- Carries the read head of a vertical glass scale on the edge of a lift's moving plate.
- Datum: the read head's centre, x to the right, y up.
- Read head: 17 mm wide, 75 mm high, about 90 g, with M4 screws at (0, ±30). Its back lies 8 mm in front of the plate's edge.
- Moving plate: 18 mm thick, centred at y = 13. Its edge runs from the left behind the read head to x = 40.5, and has M4 threads at x = -32 and -18.
- The scale's fixed upper bracket starts at x = 9.5, in the same 8 mm layer, and this part passes beside it near the top of travel.
- Motion: 300 mm at 5 mm/s.
- Indoors. One per machine, 30 machines a year.

The read head needs support over its 60 mm screw distance, but the moving plate offers an edge only 18 mm high, with its threads off to the left. The bracket is therefore a 17 x 75 mm upright with an 18 mm high arm reaching sideways.

It is milled from 6061-T6 flat bar. The 8 mm thickness puts the read head straight into its plane without shims. The upright ends at x = 8.5, which leaves 1 mm to the fixed bracket it passes.

The arm runs to x = -39.5, 7.5 mm beyond its last screw. Two counterbored M4 holes fix it to the plate. The read head's M4 threads go through the full 8 mm. Radii of 5 mm join arm and upright, so an ordinary end mill can cut the outline.

The model, in CadQuery:

```python
"""Head bracket."""

import cadquery as cq

CLEARANCE = {3: 3.4, 4: 4.5, 5: 5.5, 6: 6.6, 8: 9}
COUNTERBORE = {3: 6, 4: 8, 5: 9.5, 6: 11, 8: 14}
SUNK = {m: m + 0.5 for m in CLEARANCE}  # depth of a usual counterbore
SCALE_HEAD_H = 17
SCALE_HEAD_SCREWS = (-30, 30)
PLATE_T = 18
RISING_Z = 152
HEAD_BRACKET = (48, 75, 8)
LIFT_HEAD_Z = 148
HEAD_BRACKET_SCREWS = (-32, -18)

HEAD_BRACKET_HOLES = [(x, RISING_Z + PLATE_T / 2 - LIFT_HEAD_Z) for x in HEAD_BRACKET_SCREWS]


def make_head_bracket():
    width, height, t = HEAD_BRACKET
    edge, row = SCALE_HEAD_H / 2, HEAD_BRACKET_HOLES[0][1]
    arm = cq.Workplane("XY").center(edge - width / 2, row).rect(width, PLATE_T).extrude(t)
    inner_corners = cq.selectors.BoxSelector(
        (-edge - 1, row - PLATE_T / 2 - 1, -1), (-edge + 1, row + PLATE_T / 2 + 1, t + 1)
    )
    return (
        cq.Workplane("XY")
        .rect(SCALE_HEAD_H, height)
        .extrude(t)
        .union(arm)
        .edges("|Z")
        .edges(inner_corners)
        .fillet(5)
        .faces(">Z")
        .workplane(origin=(0, 0, 0))
        .pushPoints(HEAD_BRACKET_HOLES)
        .cboreHole(CLEARANCE[4], COUNTERBORE[4], SUNK[4])
        .faces(">Z")
        .workplane(origin=(0, 0, 0))
        .pushPoints([(0, y) for y in SCALE_HEAD_SCREWS])
        .hole(4)  # a thread at its major diameter
    )


result = make_head_bracket()
```
